Each of a switch's six terminals needs a cover that keeps fingers off from the front (IP20) yet lets the fitter see the joint. That makes 180,000 a year. x = 0 is the terminal's centreline, y runs out from the body's end wall, z up from the back plate.

The palm is 25 mm wide with its top at z = 23. Its M10 bolt stands at y = 15 and ends at z = 44.5 once tightened. A 120 mm² cable leaves along y, centred near z = 32; some cables are thicker over their insulation.

The body offers two cheeks beside the palm, from z = 6 to 23. Across both they measure 37 mm for the first 2.5 mm, then 40.8 mm out to y = 12. Neighbouring terminals are 50 mm apart, and their covers should steady each other. There is room to y = 110 and z = 80; above that the switch's handle swings over the terminals at one end.

Terminals may reach 110 °C. The cover must come off by hand, and a test probe must reach the bolt with it on.

Seeing the joint while staying finger-safe calls for a clear, flame-retardant plastic: PC V0, injection moulded in a polished tool with 1.8 mm walls.

The mouth's end wall slips into the 2.5 mm gap behind the wide part of the cheeks, which stops it being pulled outward. Barbs snap under the cheeks, and a shoulder rests on top of them.

The roof is 38 mm high near the body, too low for the bolt's end at 44.5 mm. A local dome rises to 47.5 mm and leaves about 1.2 mm above the bolt. The outer part is higher, 54 mm, because the cable arch and the slots round it reach 32 + 14.9 = 46.9 mm.

The arch is 20 mm wide. Slots around it leave a rim on thin webs, which breaks out for a thicker cable. A 5 mm hole in the dome admits a probe but no finger.

At 49.4 mm wide, neighbours clear each other by 0.6 mm. A slot in one side drops over a T on the neighbour. A beaded tab gives the fingers a grip for pulling it off.

The model, in build123d:

```python
"""Shroud."""

from build123d import *

DRAFT, FINE_DRAFT = 1, 0.5
PLAY = 0.25
CUT = Mode.SUBTRACT
SIDES = (-1, 1)
SEAM = 23
CHEEK_NECK = 18.5
CHEEK_LOW = 6
HOOD_W, HOOD_L, HOOD_H, HOOD_LOW, HOOD_WALL = 49.4, 93, 54, 38, 1.8
DOME_W, DOME_Y, DOME_H = 25, 3, 47.5  # room for the bolt's end once it is tightened on a lug
RAMP, NECK_L, NECK_IN, GRIP_W, PROBE_D, PROBE_Y = (20, 36), 11, 2.2, 39, 5, 12
ARCH_W, ARCH_Z, BREAK_R, LINK_Y, LINK_H = 20, 32, 14, 86.5, 10
SIGN_Y, DIMPLE_Y = 71.5, 47.5


def pad(size, z0, z1, at=((0, 0),), r=1.5, taper=DRAFT, mode=Mode.ADD):
    """Round or oblong pads or pockets: full size at z0, drafted toward z1."""
    with BuildSketch(Plane.XY.offset(z0)) as plan:
        with Locations(*at):
            RectangleRounded(*size, r) if isinstance(size, tuple) else Circle(size / 2)
    extrude(plan.sketch, z1 - z0, taper=taper, mode=mode)


def hole(d, z0, z1, at=((0, 0),)):
    pad(d, z0, z1, at, taper=0, mode=CUT)


def outline(*corners, mode=Mode.ADD):
    """A polygon in the open sketch; a corner's third number is its radius."""
    with BuildSketch() as shape:
        Polygon(*[c[:2] for c in corners], align=None)
        for x, y, r in (c for c in corners if len(c) == 3):
            fillet(shape.vertices().sort_by_distance((x, y, 0))[0], r)
    face = shape.face()
    add(face if face.normal_at().Z > 0 else -face, mode=mode)


def both(*half):
    """Corners of the +x side, followed by their mirror images."""
    return [*half, *[(-x, *rest) for x, *rest in half[::-1]]]


def hood(inset):
    """The shroud's stepped outside or, inset by a wall, its room."""
    shift = inset * 0.4
    with BuildPart() as body:
        pad((HOOD_W - 2 * inset, HOOD_L - PLAY - 2 * inset), 0, HOOD_H - inset, [(0, (HOOD_L + PLAY) / 2)], r=2.6 - inset, taper=FINE_DRAFT)
        with BuildSketch(Plane.YZ):
            outline((-1, HOOD_LOW - 0.3 - inset), (RAMP[0] + shift, HOOD_LOW - inset), (RAMP[1] + shift, HOOD_H - inset), (-1, HOOD_H))
        extrude(amount=HOOD_W, both=True, mode=CUT)
        fillet([e for e in body.edges() if e.bounding_box().min.Z > 1], 1.5 - inset / 2)
        with BuildPart() as dome:  # it narrows and falls toward the mouth, where its slide draws
            with BuildSketch(Plane.XY.offset(HOOD_LOW - 3)):
                outline(*both((DOME_W / 2 - inset, DOME_Y + inset, DOME_W / 2 - 0.5 - inset), (DOME_W / 2 + 0.5 - inset, RAMP[1])))
            extrude(amount=HOOD_H - HOOD_LOW, taper=DRAFT)
            split(bisect_by=Plane(Location((0, PROBE_Y, DOME_H - inset), (DRAFT, 0, 0))), keep=Keep.BOTTOM)
            fillet(dome.faces().sort_by(Axis.Z)[-1].edges(), 2.5 - inset)
        y0, y1 = 2.2 - 3 * inset, NECK_L + inset  # the neck grips the cheeks of the base
        pad((10, y1 - y0), HOOD_H, 0, [(i * (HOOD_W / 2 - NECK_IN - inset + 4.5), (y0 + y1) / 2) for i in SIDES], r=0.8, taper=FINE_DRAFT, mode=CUT)
    return body.part


def link_slot(mode):
    pad((6, 2.6), 0, LINK_H + 0.5, [(-HOOD_W / 2, LINK_Y)], r=0.3, mode=mode)


half = HOOD_W / 2
with BuildPart() as shroud:
    add(hood(0))
    add(hood(HOOD_WALL), mode=CUT)
    with BuildSketch(Plane.XZ):  # mouth: a barb catches under each cheek, a shoulder rests on it
        neck = CHEEK_NECK + 0.2
        outline(*both((neck, 0), (neck - 1, 3.5), (neck - 1, CHEEK_LOW - 1.1), (neck, CHEEK_LOW - 0.1), (neck, SEAM), (neck - 2.5, SEAM), (neck - 2.5, HOOD_LOW - HOOD_WALL - 0.4)))
    extrude(amount=-3, mode=CUT)
    with BuildSketch(Plane.XZ.offset(-HOOD_L)):  # cable arch and the slots of its break-out rim
        with Locations((0, ARCH_Z)):
            Circle(ARCH_W / 2)
            for start, end in ((0, 45), (52, 128), (135, 180)):
                SlotArc(Edge.make_circle(BREAK_R, start_angle=start + 3, end_angle=end - 3), 1.8)
        Rectangle(ARCH_W, 2 * ARCH_Z)
        with Locations(*[(i * BREAK_R, 15.5) for i in SIDES]):
            Rectangle(1.8, 27)
    extrude(amount=HOOD_WALL + 1, mode=CUT)
    with BuildSketch(Plane.YZ):  # grip tab with its bead
        outline((RAMP[1] + 1.5, HOOD_H), (RAMP[0] + 2, HOOD_H), (RAMP[0] + 2, HOOD_H - HOOD_WALL), (RAMP[1] + 0.5, HOOD_H - HOOD_WALL - 0.25))
    extrude(amount=GRIP_W / 2, both=True)
    with BuildPart():
        with Locations((0, RAMP[0] + 2, HOOD_H + 0.15)):
            Box(GRIP_W - 0.2, 3.8, 3.8)
        fillet(edges(), 1.7)
    hole(PROBE_D, DOME_H + 1, DOME_H - 3, [(0, PROBE_Y)])  # for a test probe, with the wall thinned round it from below
    pad(PROBE_D + 3, DOME_H - 3, DOME_H - HOOD_WALL + 0.5, [(0, PROBE_Y)], mode=CUT)
    with BuildSketch(Plane.XY.offset(HOOD_H)):  # moulded warning sign
        with Locations((0, SIGN_Y)):
            RegularPolygon(14.5, 3, rotation=90)
            RegularPolygon(11.5, 3, rotation=90, mode=CUT)
            outline((0.5, 7.5), (2.5, -0.5), (-0.3, 0.5), (1, -5), (-2.5, 3), (0.3, 2), (-1, 7.5))
    extrude(amount=0.3)
    pad(3.8, HOOD_H, HOOD_H - 0.3, [(0, DIMPLE_Y)], mode=CUT)
    pad((4.5, 2), 0, LINK_H, [(half + 1.5, LINK_Y)], r=0.3)  # a T links each shroud to a slot in the next
    pad((1.6, 7), 0, LINK_H, [(half + 3.5, LINK_Y)], r=0.4)
    link_slot(CUT)

result = shroud.part
```
